We need the outer face of a wall-mounted car charger. It hides a sealed lid and comes off for service. Datum: body centre (x, y) and the wall (z), in mm.

- It closes over a flange 241.8 x 353.8, with bowed sides (radius 1396.4 at left and right, 556.4 at top and bottom) and round corners (64.4), whose front is at z 73.
- Two ledges at x ±30, 8 wide, z 63 to 66.5, reach up to y 167.5 behind slots in the flange, 17.4 wide and from y 163.8 to 172.2; the top hangs there.
- Two M4 threads at x ±30, y -165, z 65 face down, behind slots 17 x 2.8 at y -166.
- A light bar, 47 x 8 with round ends, stands at y 33.5 and reaches z 98.7.
- A card reader works from behind, at y -45.
- Lid screws' heads reach z 88.

Stay within 280 x 400 and z 110. Sun, rain, knocks, -30 to 50 °C; 30,000 a year.

A card must read through it, which rules out metal. Flame-retardant polycarbonate stands knocks in the cold, and a polished mould gives the visible face. The grade must be UV-stabilised, as sun turns the plain one yellow and brittle.

The wall is 3 mm, domed at 2500 mm radius. At 249 x 361 mm, the rim surrounds the flange with 0.6 mm of gap, and eight small ribs inside land on the flange's front to set the depth.

Four tongues, 16 mm wide and 1.2 thick at the tip, pass through the flange. The upper two have 9 x 4.5 mm windows for the ledges, so the cover hooks on at the top and swings shut. The lower two have 5 mm holes for M4 screws from below, out of sight. Slides in the mould form these holes.

The tongues are this thin because their draft widens them by 0.6 mm on the way to the face. From 1.9 mm at the tip they would meet it at 2.5 mm, 82% of the wall, and leave sink marks on the polished front; from 1.2 mm they meet it at 1.8 mm, about 60% of the wall. They are centred at y ±165.65, a little inward of the lower slots' middle, so that the lower two lie against the threads at y -165.

The light slot is about 48 x 9 mm at the face and flares inward by 15 degrees, because the cover swings over the bar and doesn't come straight on.

The model, in CadQuery:

```python
"""Front cover."""

import math

import cadquery as cq

WIDTH, HEIGHT, DEPTH = 249, 361, 99
SIDE_R, END_R, CORNER_R, DOME_R, EDGE_R = 1400, 560, 68, 2500, 6
BAR_L, BAR_W, BAR_Y = 47, 8, 33.5
WALL = 3
DRAFT = 1.5
FLANGE_Z = 70
TONGUE_PITCH, TONGUE_Y, TONGUE_Z, TONGUE_W, TONGUE_T = 60, 165.65, 58, 16, 1.2  # four tongues of the cover pass through the flange, thin enough not to sink the face
CATCH_Z, CATCH_W, CATCH_H, COVER_SCREW_Z = 63, 8, 3.5, 65  # the upper two hang on hooks, the lower two are screwed from below


def level(z):
    return cq.Workplane("XY", origin=(0, 0, z))


def pair(x, y, pitch):
    return [(x - pitch / 2, y), (x + pitch / 2, y)]


def face_outline(inset=0):
    outline = cq.Sketch().rect(2 * WIDTH, 2 * HEIGHT)
    for s in (-1, 1):
        side = cq.Location(cq.Vector(s * (WIDTH / 2 - SIDE_R), 0, 0), cq.Vector(0, 0, 1), 90)
        outline = outline.push([side]).circle(SIDE_R - inset, mode="i")
        outline = outline.push([(0, s * (HEIGHT / 2 - END_R))]).circle(END_R - inset, mode="i")
    return outline.reset().vertices().fillet(CORNER_R - inset).reset()


def dome(inset=0):
    ball = cq.Workplane("XZ", origin=(0, 0, DEPTH - DOME_R)).sphere(DOME_R - inset)
    return (
        level(FLANGE_Z)
        .placeSketch(face_outline(inset))
        .extrude(DEPTH - FLANGE_Z + 1, taper=DRAFT)
        .intersect(ball)
        .faces("%SPHERE")
        .edges()
        .fillet(EDGE_R - inset)
    )


def tongue_holes():
    """Windows for the hooks, and holes for the screws."""
    windows = (
        level(CATCH_Z - 0.2)
        .pushPoints(pair(0, TONGUE_Y - TONGUE_T, TONGUE_PITCH))
        .box(CATCH_W + 1, 30, CATCH_H + 1, centered=(True, False, False))
    )
    screws = (
        cq.Workplane("XZ", origin=(0, TONGUE_T / 2 + 0.1 - TONGUE_Y + 1, COVER_SCREW_Z))
        .pushPoints(pair(0, 0, TONGUE_PITCH))
        .circle(2.5)
        .extrude(30)
    )
    return windows.union(screws)


def rib(length, width, height):
    """A rib that widens upward by half a degree a side, with sharp corners."""
    spread = 2 * height * math.tan(math.radians(0.5))
    return (
        level(0)
        .rect(length, width)
        .workplane(offset=height)
        .rect(length + spread, width + spread)
        .loft(ruled=True)
        .val()
    )


# tongues, and the seats that land on the flange
tongue = rib(TONGUE_W, TONGUE_T, DEPTH - TONGUE_Z)
end_seat = rib(WALL / 2, 6, DEPTH - FLANGE_Z)
side_seat = rib(8, WALL / 2, DEPTH - FLANGE_Z)
tongues = (
    level(TONGUE_Z)
    .rarray(TONGUE_PITCH, 2 * TONGUE_Y, 2, 2)
    .eachpoint(lambda place: tongue.moved(place), True, combine=True)
)
end_seats = (
    level(FLANGE_Z + WALL)
    .rarray(TONGUE_PITCH, 2 * TONGUE_Y - 6, 2, 2)
    .eachpoint(lambda place: end_seat.moved(place), True, combine=True)
)
side_seats = (
    level(FLANGE_Z + WALL)
    .rarray(WIDTH - 12, 50, 2, 2)
    .eachpoint(lambda place: side_seat.moved(place), True, combine=True)
)
ribs = tongues.union(end_seats).union(side_seats)
feet = ribs.intersect(level(0).rect(2 * WIDTH, 2 * HEIGHT).extrude(FLANGE_Z))
room = dome(WALL).cut(ribs)

bar = (  # flared inward, to swing over the light guide
    level(DEPTH - 2 * WALL)
    .center(0, BAR_Y)
    .slot2D(BAR_L + 4, BAR_W + 4)
    .extrude(2 * WALL, taper=15)
)
cover = dome().cut(room).union(feet).cut(tongue_holes()).cut(bar)

result = cover
```
